Run-off flows by gravity from a collecting trough to a tank, through a hose of 32 bore and 38 outside. Please design the tail at each end of that hose.

Each one stands square on the outside of a 3 mm stainless wall, over a 25 hole. Taking the wall's face as zero, the hose may use the first 60 mm outward. In the trough the hole's axis is only 25 above the floor's underside, and nothing may hang below that. The hose is held by a worm clip about 9 wide and has to come off for cleaning.

Flow is at most 14.4 l/min, with detergent and grit, and practically no pressure. It must not narrow the hole. We build twelve machines a year, so 24 tails.

With no pressure to speak of, what matters is a free bore and a hose that stays on. The bore is 25 all through, like the hole. At 14.4 l/min the water moves at 0.24 l/s / 4.9 cm² = 0.5 m/s, and there is no step between hole and tail to catch grit.

The tail is turned from 304 bar and parted off, 30 long; 304 welds to the stainless wall and stands the detergent. At the wall it has a collar of 38 diameter and 8 length. The collar gives the weld some metal and stops the hose before it reaches the weld. Its radius of 19 fits above the trough's underside.

Next comes a 12 mm neck of 31 diameter, where the clip sits. The last 10 mm form a barb that starts at 32.5 and tapers to 30.5, so a 32 hose starts easily and has an edge to hold it. The wall at the neck is 3 mm.

The model, in CadQuery:

```python
"""Drain spigot."""

import cadquery as cq

SPIGOT_L = 30
DRAIN_D = 32
DRAIN_BORE = 25


def turned(*profile):
    """A body of revolution about z through (diameter, z)."""
    points = [(d / 2, z) for d, z in profile]
    return cq.Workplane("XZ").polyline(points).close().revolve(360, (0, 0), (0, 1))


def hose_tail(d, bore):
    l = SPIGOT_L
    return turned((bore, 0), (d + 6, 0), (d + 6, 8), (d - 1, 8), (d - 1, l - 10), (d + 0.5, l - 10), (d - 1.5, l), (bore, l))


def make_drain_spigot():
    return hose_tail(DRAIN_D, DRAIN_BORE)


result = make_drain_spigot()
```
